- Soft red cover behind an RJ45 plug: the hand's grip, the cable's bend relief and a guard that keeps the latch from snagging in a bundle.
- Positions in mm, x back from the plug's front and z up from its latch face.
- Plug's rear: 11.68 wide, z 0 to 8.3, from x 13.5 to 22.15.
- A window in its contact side, x 13.5 to 18.8 and 8.4 wide, is free above z 7.4. Its rear wall is square.
- Latch tab: 3.25 wide, ends at x 15.0 with its underside at z -4.1. It must move 3.4 toward the plug under the thumb.
- Cable: 5.8 round, from x 24.5 back.
- Neighbouring ports: 14 pitch, each with its own cord.
- Unplugging pulls it with about 10 N. It must stay on without glue.
- Dry rooms, up to 50 °C. 1,000,000 a year.

Thumb, latch and cable all have to move it, so I mould it in soft TPE. At 13.6 mm wide, it leaves 0.4 mm to the next cord.

The pocket starts at the plug's size and tightens by 1 degree a side. Inside, a hook 7 mm wide drops 0.7 mm into the window. Its sloping front rides over the plug, and its square back carries the pull: 10 / (7 x 0.7) = 2 MPa. The rubber is soft enough to strip the hook off the mould's core.

Over the latch's tip stands a half-spheroid hood with a 0.8 mm wall, open to the front. Cords slide over its dome, and the thumb can press through it.

The tail tapers to a 7.6 mm collar, with four 1 mm grooves that let it bend. Its bore narrows from 6.05 to 5.85 mm, so it slides on the jacket. The wall is about 0.6 mm in the last grooves. Three 0.3 mm ribs on each broad face help the grip.

CAD program (FreeCAD, mm):

```python
"""Boot."""

import math

import FreeCAD as App
import Part
from FreeCAD import Vector

PLUG_W = 11.68
STEP_X = 13.5
REAR_H = 8.3
AXIS = REAR_H / 2
DRAFT = 0.5
EDGE_R = 0.3
WINDOW_L = 5.3
LEDGE_X = STEP_X + WINDOW_L
GAP = 0.1
BOOT_X, BOOT_L = 13.6, 23.5
BOOT_END = BOOT_X + BOOT_L
BOOT_ROWS = [(0, 13.6, 10.3, 1.1), (8.5, 13.2, 10.1, 1.2), (13.0, 12.2, 9.2, 1.6), (20.4, 8.6, 7.6, 3.2)]
COLLAR_D, NECK_D = 7.6, 7.2
FLEXES, FLEX_X, FLEX_W, FLEX_DEPTH, RIB_PITCH = 4, 13.0, 1.0, 0.6, 2.3
GRIPS, GRIP_X, GRIP_W, GRIP_H = 3, 7.2, 1.0, 0.3
HOOD_Z, HOOD_L, HOOD_R, HOOD_WALL = -1.0, 7.5, 4.5, 0.8
POCKET_END, FUNNEL = 22.2, [(22.2, 9.7, 6.8, 2.0), (28.0, 7.0, 6.2, 2.0)]
BORE_D, LEAD_IN = (6.05, 5.85), 0.3  # the bore slides on the jacket
HOOK_H, HOOK_W = 0.7, 7.0


def across(x):
    """The plane across the plug at x, centred on the cable."""
    # Turns X to Y, Y to Z and Z to X
    return App.Placement(Vector(x, 0, AXIS), App.Rotation(Vector(1, 1, 1), 120))


def rounded(width, height, radius, at=0):
    """A rectangle with rounded corners."""
    x, y = width / 2 - radius, height / 2 - radius
    corners = [(x, y, 0), (-x, y, 90), (-x, -y, 180), (x, -y, 270)]
    arcs = [
        Part.makeCircle(radius, Vector(cx, cy, at), Vector(0, 0, 1), angle, angle + 90)
        for cx, cy, angle in corners
    ]
    edges = []
    for a, b in zip(arcs, arcs[1:] + arcs[:1]):
        edges += [a, Part.makeLine(a.valueAt(a.LastParameter), b.valueAt(b.FirstParameter))]
    return Part.Wire(edges)


def tapered(width, height, radius, length, taper):
    """A rounded block that narrows by the taper angle on every side."""
    inset = length * math.tan(math.radians(taper))
    return Part.makeLoft(
        [
            rounded(width, height, radius),
            rounded(width - 2 * inset, height - 2 * inset, radius - inset, length),
        ],
        True,
        True,
    )


def boot_section(at):
    """The boot's width, height and corner radius at a distance from its front."""
    a, b = next((a, b) for a, b in zip(BOOT_ROWS, BOOT_ROWS[1:]) if at <= b[0])
    return [u + (v - u) * (at - a[0]) / (b[0] - a[0]) for u, v in zip(a[1:], b[1:])]


def dome(length, radius):
    """The hood's shape: half a spheroid that opens at the boot's front."""
    center = Vector(BOOT_X, 0, HOOD_Z)
    tip = center + Vector(length, 0, 0)
    rim = center + Vector(0, radius, 0)
    profile = Part.Wire([
        Part.makeLine(center, tip),
        Part.Ellipse(center, length, radius).toShape(0, math.pi / 2),
        Part.makeLine(rim, center),
    ])
    return Part.Face(profile).revolve(center, Vector(1, 0, 0), 360)


def boot_room():
    """A pocket that tightens on the plug, room for the latch, a funnel and the cable's bore."""
    pocket = tapered(PLUG_W, REAR_H, EDGE_R, POCKET_END - BOOT_X, 2 * DRAFT)
    pocket.Placement = across(BOOT_X)
    funnel = Part.makeLoft([rounded(*size, x) for x, *size in FUNNEL], True, False)
    funnel.Placement = across(0)
    bore_x = FUNNEL[-1][0]
    bore = Part.makeCone(
        BORE_D[0] / 2, BORE_D[1] / 2, BOOT_END - bore_x, Vector(bore_x, 0, AXIS), Vector(1, 0, 0)
    )
    # Lead-in for the plug
    lead_in = tapered(
        PLUG_W + 2 * LEAD_IN, REAR_H + 2 * LEAD_IN, EDGE_R + 2 * LEAD_IN, 2 * LEAD_IN, 35
    )
    lead_in.Placement = across(BOOT_X)
    # A hook that rides up the housing's rear and drops into its window
    edge = LEDGE_X - GAP / 2
    outline = [
        (edge, REAR_H + HOOK_H),
        (edge - 5 * HOOK_H, REAR_H + HOOK_H),
        (edge - HOOK_H, REAR_H - HOOK_H),
        (edge, REAR_H - HOOK_H),
        (edge, REAR_H + HOOK_H),
    ]
    hook = Part.Face(Part.makePolygon([Vector(x, -HOOK_W / 2, z) for x, z in outline]))
    hook = hook.extrude(Vector(0, HOOK_W, 0))
    return (
        pocket.fuse(dome(HOOD_L - HOOD_WALL, HOOD_R - HOOD_WALL))
        .fuse(funnel)
        .fuse(bore)
        .fuse(lead_in)
        .cut(hook)
    )


boot = Part.makeLoft([rounded(*size, at) for at, *size in BOOT_ROWS], True, True)
boot.Placement = across(BOOT_X)
collar = Part.makeCylinder(COLLAR_D / 2, BOOT_L - BOOT_ROWS[-1][0])
collar.Placement = across(BOOT_X + BOOT_ROWS[-1][0])
boot = boot.fuse(collar)
ends = [
    e for e in boot.Edges
    if e.CenterOfMass.x < BOOT_X + 0.01 or e.CenterOfMass.x > BOOT_END - 0.01
]
boot = boot.makeFillet(EDGE_R, ends)

# Round-cornered grooves that let the tail bend
for at in (FLEX_X + n * RIB_PITCH for n in range(FLEXES)):
    w, h, r = boot_section(at + FLEX_W / 4)
    core = Part.Face(
        rounded(max(w - 2 * FLEX_DEPTH, NECK_D), max(h - 2 * FLEX_DEPTH, NECK_D), r)
    ).extrude(Vector(0, 0, FLEX_W))
    groove = Part.makeCylinder(PLUG_W, FLEX_W).cut(core)
    inner = [e for e in groove.Edges if e.BoundBox.ZLength < EDGE_R and e.Length < PLUG_W]
    groove = groove.makeFillet(EDGE_R, inner)
    groove.Placement = across(BOOT_X + at)
    boot = boot.cut(groove)

# Grip ribs on both broad faces
for at in (GRIP_X + n * RIB_PITCH for n in range(GRIPS)):
    w, h, r = boot_section(at)
    x, y = BOOT_X + at, w / 2 - 0.8 * r
    tip = h / 2 + GRIP_H
    side = tip - GRIP_W / 2
    front, rear = x - GRIP_W / 2, x + GRIP_W / 2
    slot = Part.Wire([
        Part.Arc(
            Vector(rear, -y, AXIS + side), Vector(x, -y, AXIS + tip), Vector(front, -y, AXIS + side)
        ).toShape(),
        Part.makeLine(Vector(front, -y, AXIS + side), Vector(front, -y, AXIS - side)),
        Part.Arc(
            Vector(front, -y, AXIS - side), Vector(x, -y, AXIS - tip), Vector(rear, -y, AXIS - side)
        ).toShape(),
        Part.makeLine(Vector(rear, -y, AXIS - side), Vector(rear, -y, AXIS + side)),
    ])
    grip = Part.Face(slot).extrude(Vector(0, 2 * y, 0))
    boot = boot.fuse(grip)

# Hood over the latch's tip
boot = boot.fuse(dome(HOOD_L, HOOD_R)).cut(boot_room()).removeSplitter()

# Lead-in for the cable
end_edges = [e for e in boot.Edges if e.CenterOfMass.x > BOOT_END - 0.01]
boot = boot.makeChamfer(LEAD_IN, [min(end_edges, key=lambda e: e.Length)])

result = boot
Part.show(result)
```
